On the left end of each lift shaft in a shelf-carrying robot, a crank raises one corner of the load and couples the two shafts. It sits on a 35 mm shaft end, 43.5 mm long, against a shoulder; two 10 x 8 x 40 mm keys lie at 90° to the lifting arm, and an M8 countersunk screw with a 44 x 6 mm washer holds it endwise. From the shaft axis and that shoulder, the lift link turns on a 20 mm shoulder screw (M16) at 35 mm radius, its near side 50 mm out, and sweeps across the shaft's end. A tie rod turns on a 12 mm shoulder screw (M10) at 70 mm radius, 90° clockwise from the first as seen from the shaft's end, on the shoulder's side. The crank swings 59° each way, with up to 7.5 kN from the link and 450 N·m at the keys: the rear shaft is driven with up to 900 N·m, and its two cranks also pass on the front shaft's share through the tie rods. Yearly need: 1600.

A thick lifting arm and a thin tie arm meet at right angles on one hub. At 1600 a year a C45 forging gives that shape with little cutting. The dies part at the inner face, with 5° of draft and 1.5 mm of stock on both end faces.

The lifting arm is the full 50 mm thick, which brings the link's screw out to its plane. Draft narrows the eye from 19 mm radius to about 14.6 at the outer face, still enough to seat the 20 mm shoulder. The tie arm carries less and is 16 mm thick.

Two opposite keyways share the torque. 450 N·m at 17.5 mm radius is 25.7 kN, and over two keys bearing 30 x 3 mm each that makes 143 MPa, under half of the 305 MPa or so at which normalised C45 yields.

The link passes over the hub, so nothing may stand proud there. A recess 45 mm across and 6 mm deep takes the end washer, and the countersunk screw ends flush.

The model, in CadQuery:

```python
"""Left bell crank."""

from math import acos, cos, degrees, radians, sin
import cadquery as cq

CRANK_R = 35
TIE_R = 70
SEAT_D = 35
CRANK_T = 50
CRANK_ARM_T = 16
CRANK_HUB_R = 33
CRANK_HUB_L = 44
FORGE_DRAFT, FORGE_STOCK = 5, 1.5
TIE_EYE_D = 24
KEYS = {25: (8, 7, 4, 28), 35: (10, 8, 5, 40), 45: (14, 9, 5.5, 70)}  # DIN 6885: shaft, then width, height, depth, length
CRANK_WASHER_D = 44


def polar(r, angle):
    return r * cos(radians(angle)), r * sin(radians(angle))


def lever_outline(r0, r1, length, angle):
    """Two eyes and the tangents between them."""
    slope = degrees(acos((r0 - r1) / length))
    x, y = polar(length, angle)
    hub = [polar(r0, angle + a) for a in (slope, 180, -slope)]
    eye = [(x + dx, y + dy) for dx, dy in [polar(r1, angle + a) for a in (-slope, 0, slope)]]
    return (
        cq.Workplane("XY")
        .moveTo(*hub[0])
        .threePointArc(hub[1], hub[2])
        .lineTo(*eye[0])
        .threePointArc(eye[1], eye[2])
        .close()
        .val()
    )


def forged(outline, height):
    """One level of a lever as it leaves the dies, which part at z = 0."""
    return (
        cq.Workplane("XY")
        .placeSketch(outline)
        .extrude(height, taper=FORGE_DRAFT)
        .faces(">Z")
        .edges()
        .fillet(2.5)
    )


def keyway_top(shaft):
    return shaft / 2 - KEYS[shaft][2] + KEYS[shaft][1] + 0.3


def crank_throw():
    return lever_outline(CRANK_HUB_R, 19, CRANK_R, 180)


def crank_outline(side):
    return (
        cq.Sketch()
        .face(crank_throw())
        .face(lever_outline(CRANK_HUB_R, TIE_EYE_D / 2, TIE_R, side * 90))
        .clean()
        .vertices(cq.selectors.NearestToPointSelector((-26, side * 22, 0)))
        .fillet(12)
        .reset()
    )


CRANK_SINK = CRANK_WASHER_D + 1
side = 1
edge = 0.5

# the forging, faced to height
crank = (
    forged(cq.Sketch().face(crank_throw()), CRANK_T + FORGE_STOCK)
    .union(forged(crank_outline(side), CRANK_ARM_T))
    .intersect(cq.Workplane("XY").box(300, 300, CRANK_T, centered=(True, True, False)))
)

# the link sweeps over the sunk end washer
bore = (
    cq.Workplane("XZ")
    .polyline([
        (0, 0),
        (SEAT_D / 2 + edge, 0),
        (SEAT_D / 2, edge),
        (SEAT_D / 2, CRANK_HUB_L),
        (CRANK_SINK / 2, CRANK_HUB_L),
        (CRANK_SINK / 2, CRANK_T),
        (0, CRANK_T),
    ])
    .close()
    .revolve(360, (0, 0, 0), (0, 1, 0))
)
keyway = cq.Workplane("XY").rect(KEYS[SEAT_D][0], 2 * keyway_top(SEAT_D)).extrude(CRANK_T)
pin_thread = cq.Workplane("XY").center(-CRANK_R, 0).circle(16 / 2).extrude(CRANK_T)
tie_thread = cq.Workplane("XY").center(0, side * TIE_R).circle(10 / 2).extrude(CRANK_T)

result = crank.cut(bore).cut(pin_thread).cut(tie_thread).cut(keyway)
```
